We need a stiffener for the upright bulkhead of a pallet truck's drive frame. The bulkhead is 8 mm steel plate, 668 mm wide between the side walls it is welded to. A lift ram stands on lugs on its other face, at mid-width. At relief pressure the ram pushes down with 16.3 kN, 44 mm out from the plate, so it tries to bend the plate.

Two identical stiffeners lie level across the inner face, 83 mm apart in height, one behind each end of the lugs. The steering gear turns close by: at mid-width it comes within 54 mm of the plate's inner face, and further away to either side. Dry indoor use. We build 100 trucks a year, so 200 pieces.

The ram's moment is 16.3 x 44 = 717 N m. Shared as a pull and a push 83 mm apart, that is 8.6 kN on each rib at mid-width, far too much for 8 mm plate on its own.

I use a flat bar shape standing on edge, 12 mm thick and 40 mm deep, laser-cut from S355 and welded on. The depth leaves 14 mm to the gear. If a rib had to carry its force to the side walls alone, the moment would be 8.6 x 668 / 4 = 1.44 kN m. With an 80 mm strip of bulkhead the section modulus is about 6,700 mm³, so the stress at the middle is 215 MPa, and only at relief pressure.

The moment falls away from the middle, so the full depth runs for 200 mm and then tapers to 15 mm at the ends, 400 mm overall. The section shrinks faster than the moment, though: 200 mm from the middle 0.58 kN m would be left on a section modulus of about 1,540 mm³, which is 375 MPa and over the steel's yield of 355 MPa. So the ribs can't do it alone. The bulkhead has to share the load along the tapers, and beyond the ends it has to spread what is left over its own height, which I'd check on the first frame, at relief pressure, before the other ribs are cut. It is one flat profile with no bend and no hole, and it fits either way up.

The model, in build123d:

```python
"""Bulkhead rib."""

from build123d import *

def symmetric(half): return half + [(p[0], -p[1], *p[2:]) for p in half[::-1] if p[1]]


LUG_T = 12
RIB_L = 400
RIB_W = 40


def outline(points, mode=Mode.ADD):
    """A closed outline through (u, v), or (u, v, corner radius)."""
    with BuildSketch() as shape:
        with BuildLine():
            Polyline(*[p[:2] for p in points], close=True)
        make_face()
        for p in points:
            if len(p) > 2:
                fillet(shape.vertices().sort_by_distance((*p[:2], 0))[0], p[2])
    face = shape.sketch.face()
    add(face if face.normal_at().Z > 0 else -face, mode=mode)


with BuildPart() as part:
    with BuildSketch():
        outline(symmetric([(0, RIB_L / 2), (15, RIB_L / 2), (RIB_W, RIB_L / 4)]))
    extrude(amount=LUG_T)

result = part.part
```
